Upright pivot that joins a castor's fork to the housing of a small cutting carriage. Heights are from the fork's top face.

- Fork: 10 mm reamed hole in an 11 mm thick bridge; the joint is permanent.
- Housing: the boss's lower face is at +4 mm and is about 21 mm across. Its 11 mm reamed hole is 38 mm deep.
- An M6 lock screw enters the boss from the side at +25 mm. Tightened, it holds the castor's direction; slackened a little, it must still keep the castor from dropping out.
- The castor swivels by hand, slowly and seldom.
- Load: 75 N upward when the machine is set down on one corner, acting 9 mm off the pivot's axis.
- Workshop dust, -10 to 40 °C.
- 4,000 a year.

Everything here is round about one axis, so I turn it from free-cutting steel bar and blacken it. The lower spigot is 10.045 mm across and 10 mm long, a press fit that stops short of the bridge's underside.

A 16 mm flange, 4 mm thick, fills the gap between fork and boss and carries the weight on its face. Above it the stem is 10.95 mm, which leaves 0.05 mm to swivel in.

At the lock screw I turn a waist, 9 mm across and 7 mm long. The 6 mm screw sits in it with 0.5 mm to spare above and below. Tightened, it locks on the waist's floor; backed off slightly, it still hooks the stem. Marks from the screw stay below the running surface, so the stem can always be drawn out.

Bending is small: 75 × 9 = 675 N mm on a 10 mm spigot gives 7 MPa.

The part in build123d (millimetres):

```python
"""Castor stem."""

from build123d import *

O = (0, 0, 0)
UP = (0, 0, 1)
COARSE = {3: 0.5, 4: 0.7, 5: 0.8, 6: 1, 8: 1.25}


def steps(start, *lands, edge=0.4, inside=False):
    """A turned outline as (diameter, z), from lands (diameter, end), with its proud corners chamfered."""
    points, way = [], -1 if inside else 1
    for k, (d, end) in enumerate(lands):
        proud = [not 0 <= j < len(lands) or way * (d - lands[j][0]) > 4 * edge for j in (k - 1, k + 1)]
        points += [(d - 2 * way * edge, start), (d, start + edge)] if proud[0] else [(d, start)]
        points += [(d, end - edge), (d - 2 * way * edge, end)] if proud[1] else [(d, end)]
        start = end
    return points


def on(at, way=UP, x=None):
    """The place whose z axis runs from a point along a way."""
    return Location(Plane(origin=at, z_dir=way, x_dir=x))


play, tight = 0.05, 0.045  # running clearance and press interference, both on the shaft
castor_boss_low = 58
castor_lock_z = 79
fork_top = 54
stem_d, stem_waist, stem_lock = 11, 9, castor_lock_z - fork_top
stem_outline = steps(-10, (10 + tight, 0), (16, castor_boss_low - fork_top), (stem_d - play, stem_lock - 3.5),
                     (stem_waist, stem_lock + 3.5), (stem_d - play, 40), edge=0.5)


def half_section(outline, bore=None):
    """The sketch that a turned shape is revolved from; both lists are (diameter, z) with z rising."""
    (_, low), (_, high) = outline[0], outline[-1]
    inside = list(bore or [(0, low), (0, high)])
    if inside[0][1] > low + 1e-6:
        inside = [(0, low), (0, inside[0][1])] + inside
    if inside[-1][1] < high - 1e-6:
        inside += [(0, inside[-1][1]), (0, high)]
    points = list(dict.fromkeys((round(d / 2, 5), round(z, 5)) for d, z in outline + inside[::-1]))
    with BuildSketch(Plane.XZ, mode=Mode.PRIVATE) as section:
        Polygon(*points, align=None)
    return section.sketch


def spin(outline, bore=None, at=O, way=UP, mode=Mode.ADD):
    revolve(on(at, way) * half_section(outline, bore), Axis(at, way), mode=mode)


def pitch_of(hole):
    return hole.pitch or COARSE[hole.d]


def pilot_of(hole):
    """Diameter and depth of the drill that goes first."""
    if hole.kind == "tap":
        return round(hole.d - pitch_of(hole) - 0.001, 1), hole.depth + (0 if hole.through else 3 * pitch_of(hole))
    if hole.kind == "ream":
        return round(hole.d - (0.1 if hole.d <= 6 else 0.2 if hole.d <= 13 else 0.5), 1), hole.depth + (0 if hole.through else 0.8)
    return hole.d, hole.depth


def cut_holes(holes):
    for hole in holes:
        d, depth = pilot_of(hole)
        outline = [(hole.d + 2 * hole.edge, 0), (hole.d, hole.edge), (hole.d, hole.depth)]
        if not hole.through and hole.kind not in ("flat", "bore"):
            outline += [(hole.d, depth) if hole.kind == "ream" else (d, hole.depth), (d, depth), (0, depth + 0.3 * d)]
        spin(outline, at=hole.at, way=hole.way, mode=Mode.SUBTRACT)


def from_hex_bar(flats):
    with BuildSketch(mode=Mode.PRIVATE) as bar:
        RegularPolygon(flats / 2, 6, major_radius=False)
    extrude(bar.sketch, amount=100, both=True, mode=Mode.INTERSECT)


outline = stem_outline
bore = None
holes = ()
flats = 0

with BuildPart() as piece:
    spin(outline, bore)
    if flats:
        from_hex_bar(flats)
    cut_holes(holes)

result = piece.part
```
